The moving part of a sprayer's air pump is a piston with its rod. It has to push air into a bottle at up to 3 bar and let fresh air past on the way up; there is no separate inlet valve. The hand may push with 130 N.

Heights are from the top of the barrel, where a roof stops the piston:
- Barrel: bore 20.0 mm at the top, 19.8 mm at its floor, 130 mm down. Stroke 120 mm. The outlet valve's rubber tip, 3.8 mm thick, stands 3.5 mm high in the middle of the floor.
- Seal: one O-ring, 15.5 × 2.5 mm.
- Guides: an 8.6 mm hole through the roof and an 8.4 mm hole 19 to 23 mm up.
- Knob, with the pump down: its foot is at 23 mm. An 8 mm socket, slightly tapered, runs 27 mm up to a ledge. Beyond it a 6 mm hole, 12 mm long, opens into a 7.4 mm recess. The knob is pushed on once the rod has come up through both guides, without glue.

Air may enter round the rod. Yearly need: 500,000.

Rod and piston are one injection moulding in PP with 30% glass. Buckling decides that: with 120 mm between roof and piston, the rod stands about π² × 5,500 × 154/120² ≈ 580 N, while plain PP, a quarter as stiff, would give about 140 N, hardly above the hand's 130.

The rod is a cross of 3.6 mm ribs within 8 mm. It cools faster than a solid bar and leaves channels for the incoming air.

The piston is a hollow spool with a 5 mm groove, twice the ring's thickness. Pushing down, the ring sits on a 15.6 mm land and is squeezed 12 to 16%. Pulling up, it slides onto a 14.4 mm root, where air passes inside it and through two windows into the hollow. So the ring is the inlet valve.

The flanges are 19.4 mm, clear of the bore even at its narrow end. The piston ends 1 mm above the floor, which keeps dead volume small; the outlet valve's tip goes into the hollow. At the top, two barbed prongs pass through the knob's hole and spread in its recess.

CAD program (CadQuery, mm):

```python
"""Plunger, upright, with z = 0 at the top of the piston: level with the barrel's top when the pump is up, 120 mm below it when down.

RIM_Z, PUMP_Z and KNOB_Z are heights on the sprayer's head, where the barrel's top is at PUMP_Z; only their differences count here.
"""

from math import cos, pi, radians, tan
import cadquery as cq

DRAFT = 0.6
SLOPE = tan(radians(DRAFT))
RIM_Z = 66.5
PUMP_Z = 47.5
PUMP_BORE = 20
STROKE = 120
ROD_D, ROD_RIB = 8, 3.6
FLANGE_T = 2
RING_GROOVE = 5
RING_ROOT = 15.6
PISTON_HOLLOW = 11.6
RING_FREE, RING_LAND, WINDOW_W, WINDOW_H = 14.4, 1.9, 4, 2  # the ring is squeezed on the land at the top of its groove, and floats below it
PISTON_L = 2 * FLANGE_T + RING_GROOVE
CAP_T = 2.3
BOSS_H = 1.7
KNOB_Z = RIM_Z + CAP_T + BOSS_H
ROD_GRIP = 27  # from the knob's foot to the rod's shoulder
KNOB_SNAP = dict(hole=6, length=12, barb=0.5, width=ROD_RIB, slit=3, nose=3.5)  # two barbed prongs that pass through a hole of that diameter and length
ROD_FREE = KNOB_Z - PUMP_Z + STROKE


def prongs(hole, length, barb, width, slit, nose):
    """The prongs of a snap, standing on z = 0."""
    r, catch = hole / 2 - 0.05, length + 0.1
    pin = (
        cq.Workplane("XZ")
        .polyline([(0, 0), (r, 0), (r, catch), (hole / 2 + barb, catch), (hole / 2 + barb, catch + 0.5), (r - 0.25, catch + nose), (0, catch + nose)])
        .close()
        .revolve(360, (0, 0, 0), (0, 1, 0))
    )
    half, fillet = slit / 2, 0.4 * slit
    side = (
        cq.Workplane("XZ")
        .moveTo(half - fillet, 0)
        .lineTo(hole, 0)
        .lineTo(hole, 2 * catch)
        .lineTo(half, 2 * catch)
        .lineTo(half, fillet)
        .threePointArc((half - fillet + fillet * cos(pi / 4), fillet - fillet * cos(pi / 4)), (half - fillet, 0))
        .close()
        .extrude(width / 2, both=True)
    )
    return pin.intersect(side).mirror("YZ", union=True)


def piston_hollow():
    """r, z of the room in the piston."""
    return [(PISTON_HOLLOW / 2, -PISTON_L), (PISTON_HOLLOW / 2 - 0.2, -2.5), (0, -2.5)]


r, root, floor = PUMP_BORE / 2 - 0.3, RING_ROOT / 2, FLANGE_T - PISTON_L

# rod
rod = (
    cq.Workplane("XZ")
    .polyline([(0, -1), (ROD_D / 2, -1), (ROD_D / 2, ROD_FREE), (ROD_D / 2 - SLOPE * ROD_GRIP, ROD_FREE + ROD_GRIP), (0, ROD_FREE + ROD_GRIP)])
    .close()
    .revolve(360, (0, 0, 0), (0, 1, 0))
)

# four ribs
ribs = (
    cq.Workplane("XY")
    .box(ROD_RIB, 2 * ROD_D, 2 * (ROD_FREE + ROD_GRIP))
    .union(cq.Workplane("XY").box(2 * ROD_D, ROD_RIB, 2 * (ROD_FREE + ROD_GRIP)))
)

# hollow spool piston
piston = (
    cq.Workplane("XZ")
    .polyline([
        (0, 0), (ROD_D / 2 + 1, 0), (r, -0.3), (r, -FLANGE_T), (root, -FLANGE_T), (root, -FLANGE_T - RING_LAND), (RING_FREE / 2, floor + WINDOW_H), (RING_FREE / 2, floor),
        (r, floor), (r, 0.8 - PISTON_L), (r - 0.8, -PISTON_L), *piston_hollow(),
    ])
    .close()
    .revolve(360, (0, 0, 0), (0, 1, 0))
)

# air windows, which air reaches through the gap inside the ring when that slides down
windows = cq.Workplane("XY", origin=(0, 0, floor)).box(WINDOW_W, PUMP_BORE, WINDOW_H, centered=(True, True, False))

result = (
    rod.intersect(ribs)
    .union(prongs(**KNOB_SNAP).translate((0, 0, ROD_FREE + ROD_GRIP)))
    .union(piston)
    .cut(windows)
)
```
